The robot's deck overhangs its main beams, and its rim must not sag between the ribs. We want an edge member under the plate, in two like halves that each wrap one long side and its two corners: 400 a year.

From the deck's centre and the plate's underside:

- Plate: 766 × 990 mm, 3 mm thick, corner radius 135.
- Beam ends at y = ±480, from x = 175 to 205.
- Rib ends, 20 mm wide, at x = 368, y = ±90 and ±270.
- Corner ribs at y = ±440, mitred to a 120 mm radius that joins x = 368 and y = 480.
- Beams and ribs are 45 mm deep.
- A plastic rim outside leaves room to x = 375 and y = ±487, for 20 mm down.

A stillage foot can put 490 N on the edge between two ribs. Plate, beams and ribs are aluminium, used indoors.

Between ribs the strip spans 160 mm at most. Standing on edge, 3 × 20 mm gives 3 × 20² / 6 = 200 mm³. With clamped ends, 490 N × 160 / 8 = 9.8 N m makes 49 MPa, before the plate above helps. Lying flat, the same bar would have only 30 mm³.

I cut it from 3 mm 6061-T6 sheet, the plate's thickness, so both sides of the weld heat alike. The two corners are rolled to 120 mm inside radius. At 40 times the thickness, T6 takes that without cracking.

The inner face touches every rib end, and the outer face stays 4 mm inside the rim. Each end runs in to x = 175 and covers the full width of a beam's end, which gives it a weld there. The blank is a straight strip about 1,250 mm long.

CAD program (FreeCAD, mm):

```python
"""Edge strip."""

import FreeCAD as App
import Part
from FreeCAD import Vector

DECK_W, DECK_L, DECK_R = 776, 1000, 140
EDGE_INSET, EDGE_T, EDGE_H = 20, 3, 20  # a strip on edge frames the sides and corners
EDGE_X, EDGE_Y, EDGE_R = DECK_W / 2 - EDGE_INSET, DECK_L / 2 - EDGE_INSET, DECK_R - EDGE_INSET
BEAM_W = 30
RAIL_X = 190

OUTRIGGER_X = RAIL_X + BEAM_W / 2


def rounded_block(x, y, r):
    """A block from the strip's ends out to x and to y on both sides, its two outer corners rounded to r."""
    start = OUTRIGGER_X - BEAM_W
    block = Part.makeBox(x - start, 2 * y, EDGE_H, Vector(start, -y, -EDGE_H))
    corners = [
        e for e in block.Edges
        if abs(e.CenterOfMass.z + EDGE_H / 2) < 0.01 and abs(e.CenterOfMass.x - x) < 0.01
    ]
    return block.makeFillet(r, corners)


outer = rounded_block(EDGE_X + EDGE_T, EDGE_Y + EDGE_T, EDGE_R + EDGE_T)
inner = rounded_block(EDGE_X, EDGE_Y, EDGE_R)
strip = outer.cut(inner)

result = strip
Part.show(result)
```
